- Carries a wire feeder on top of a robot's elbow.
- Datum: centre of four M6 threads in the elbow's raised pads, at x ±41 and y ±33.
- The feeder stands on four insulators, 19 mm across flats, at x -77 and 100, y -58 and 98. Each has an M6 stud, 14 mm long, pointing down, and takes a lock nut from below.
- The casting between the pads lies about 6 mm under their faces.
- Room: under the feeder's outline, x -119 to 164 and y -80 to 120. The feeder's floor is 22 mm above the pads, and the insulators are 16 mm tall.
- Load: 8 kg, taken three times for the arm's acceleration.
- Weight counts, as the arm lifts it.
- Welding dust; 300 a year.

The pads and the insulators leave exactly 6 mm for the shelf, so it is a flat 6 mm plate. Aluminium 6061-T6 keeps it light, and a laser cuts outline and holes in one pass.

It measures 216 × 192 mm with 8 mm corners, which puts metal under all four insulators. It lies off-centre, as the feeder does. Eight 6.6 mm holes take the pad screws and the insulators' studs.

Sideways, the far insulators overhang the pad screws by 65 mm. Half the feeder at three times its weight is about 120 N there, or 7.8 N m. Across the 161 mm of plate that window and screw holes leave, that gives about 8 MPa.

With so little stress, a 42 × 120 mm window between the pads takes out weight. Its corners are rounded to 10 mm.

The part in CadQuery (millimetres):

```python
"""Feeder shelf. Its underside lies on the pads at z = 0; the centre of the four pad threads is at x 103, y 0."""

import cadquery as cq

CLEAR = {3: 3.4, 4: 4.5, 5: 5.5, 6: 6.6, 8: 9, 10: 11, 12: 13.5}

POST_X = (62, 144)
POST_TAPS = [(x, y) for x in POST_X for y in (-33, 33)]
FEEDER_NEAR = -80
FEEDER_FAR = 120
FEEDER_MID = (FEEDER_NEAR + FEEDER_FAR) / 2
SHELF, SHELF_WINDOW, SHELF_THICK = (4, 220, -76, 116), (82, 124, -40, 80), 6
INSULATORS = [(x, FEEDER_MID + y) for x in (26, 203) for y in (-78, 78)]


def oblong(u0, u1, v0, v1, r):
    return (
        cq.Workplane("XY", origin=((u0 + u1) / 2, (v0 + v1) / 2, 0))
        .rect(u1 - u0, v1 - v0)
        .extrude(SHELF_THICK)
        .edges("|Z")
        .fillet(r)
    )


result = (
    oblong(*SHELF, 8)
    .cut(oblong(*SHELF_WINDOW, 10))
    .copyWorkplane(cq.Workplane("XY", origin=(0, 0, SHELF_THICK)))
    .pushPoints(POST_TAPS + INSULATORS)
    .hole(CLEAR[6])
)
```
